Wanted: the left wall of a bathroom cabinet's lower drawer, 5,000 a year. The drawer holds 15 kg, and this wall passes half of that from the floor to the slide.

Datum: x from the back of the drawer front, z from the front's lower edge, y from the drawer's middle.
- Front: two connector bolts at y = 339, z = 52 and 84. Their heads are caught 34 mm in; their shanks need 7 mm.
- Slide rail: lies on the outer face, y = 345, with holes at x = 36, 238 and 270, z = 68.
- Floor: 6 mm thick, underside at z = 34, its edge at y = 337.5.
- Back: a 12 mm board from x = 315, ending at y = 333, standing on the floor. Its end takes two 3.5 mm countersunk screws at x = 321, z = 55.5 and 99.5.

The drawer passes over a rail at z = 15 and under one at z = 184. Pipes begin at x = 362. Steam reaches everything.

The slide and the back leave exactly 12 mm between them, so this is a 12 mm board, in melamine-faced plywood for the steam. I make it 335 mm long, which puts 12 mm of wood behind the back's screw holes, and 90 mm high from z = 25, clear of the rail below. Both long edges are cut 0.5 mm short for tape. The tape leaves the rear end and the last 8 mm of the groove, behind the floor, as bare plywood, which steam would swell. I have both brushed with two coats of clear polyurethane varnish, which must be dry before the floor slides in. At about 0.1 mm on each face of the groove, the varnish leaves the floor 0.2 mm of its 0.4 mm play there.

The floor sits in a groove 6.4 mm wide and 5 mm deep, under half the thickness. It carries about 75 N, and 8.3 mm of board stays under it.

The other face holes are bored from the outer face, which the cabinet hides. Two 15 mm cam seats, 9.5 mm deep, catch the bolts; end bores of 7 mm lead to them. The slide's pilots are 2.5 x 9.5 mm, leaving 2.5 mm unbroken inside. The back's screw holes are 4 mm, countersunk to 7.4 so that the heads stay out of the slide space.

CAD program (OpenSCAD, mm):

```openscad
/*
Lower left side.

x is the brief's. The outer face lies on z = 0 with the board below it, and the height runs along -y:
the brief's z is -y here, and its y is z + 345.
*/

$fn = 96;

BAND = 0.5; // ABS edge band; sizes are as banded, and the boards are cut smaller by it
DOWEL_OFF = 22;
// seat of a 15 mm cam for a 34 mm connector bolt
CAM_D = 15;
CAM_IN = 34;
CAM_FLOOR = 2.5;
CAM_PITCH = 32;
BOLT_BORE = 7;
// holes for the drawers' 3.5 mm screws; the slides' 4 mm screws take the same pilot
PILOT = 2.5;
CLEAR = 4;
SINK = 7.4;
BOX_PILOT_DEEP = 9.5;
SLIDE_Z = 68;
INNER_HOLES = [33, 235, 267];
FRONT_GAP = 3;
BOX_T = 12;
BOX_Z = 25;
BOX_H = 90;
// inner face of the back in the lower and in the upper drawer, and how far the sides run on behind it
BACK_X = [315, 288];
TAIL = 8;
FLOOR_T = 6;
FLOOR_Z = 34;
GROOVE_DEEP = 5;
GROOVE_W = 6.4;
GROOVE_Z = FLOOR_Z + FLOOR_T / 2;
WALL_Z = FLOOR_Z + FLOOR_T; // the back stands on the floor
WALL_H = BOX_Z + BOX_H - WALL_Z;
CAM_Z = [SLIDE_Z - CAM_PITCH / 2, SLIDE_Z + CAM_PITCH / 2];
JOINT_Z = [WALL_Z + WALL_H / 2 - DOWEL_OFF, WALL_Z + WALL_H / 2 + DOWEL_OFF]; // screws into the back's end

SIDE_L = [for (x = BACK_X) x + BOX_T + TAIL];
SIDE_CAMS = [for (z = CAM_Z) [CAM_IN, z]];
SIDE_BOLTS = [for (z = CAM_Z) [z, -BOX_T / 2]];
SIDE_SLIDE = [for (x = INNER_HOLES) [FRONT_GAP + x, SLIDE_Z]];
SIDE_SCREWS = [for (x = BACK_X) [for (z = JOINT_Z) [x + BOX_T / 2, z]]];
level = 0;

eps = 0.01;

// The groove's last 8 mm, behind the floor, and the board's rear end are varnished before assembly
module groove() {
    translate([-eps, GROOVE_Z - GROOVE_W / 2, -BOX_T - eps])
        cube([SIDE_L[level] + 2 * eps, GROOVE_W, GROOVE_DEEP + eps]);
}

module bolts() {
    for (p = SIDE_BOLTS)
        translate([-eps, p[0], p[1]])
            rotate([0, 90, 0])
                cylinder(d = BOLT_BORE, h = CAM_IN + eps);
}

// Bore down from z = 0
module hole(d, depth) {
    translate([0, 0, -depth])
        cylinder(d = d, h = depth + eps);
}

// Through hole with a 90 degree countersink at z = 0
module csk_hole(d, csk_d) {
    hole(d, BOX_T + eps);
    translate([0, 0, -csk_d / 2])
        cylinder(r1 = 0, r2 = csk_d / 2 + eps, h = csk_d / 2 + eps);
}

module side() {
    difference() {
        translate([0, BOX_Z + BAND, -BOX_T])
            cube([SIDE_L[level], BOX_H - 2 * BAND, BOX_T]);
        groove();
        for (p = SIDE_CAMS)
            translate(p) hole(CAM_D, BOX_T - CAM_FLOOR);
        bolts();
        for (p = SIDE_SLIDE)
            translate(p) hole(PILOT, BOX_PILOT_DEEP);
        for (p = SIDE_SCREWS[level])
            translate(p) csk_hole(CLEAR, SINK);
    }
}

mirror([0, 1, 0]) side();
```
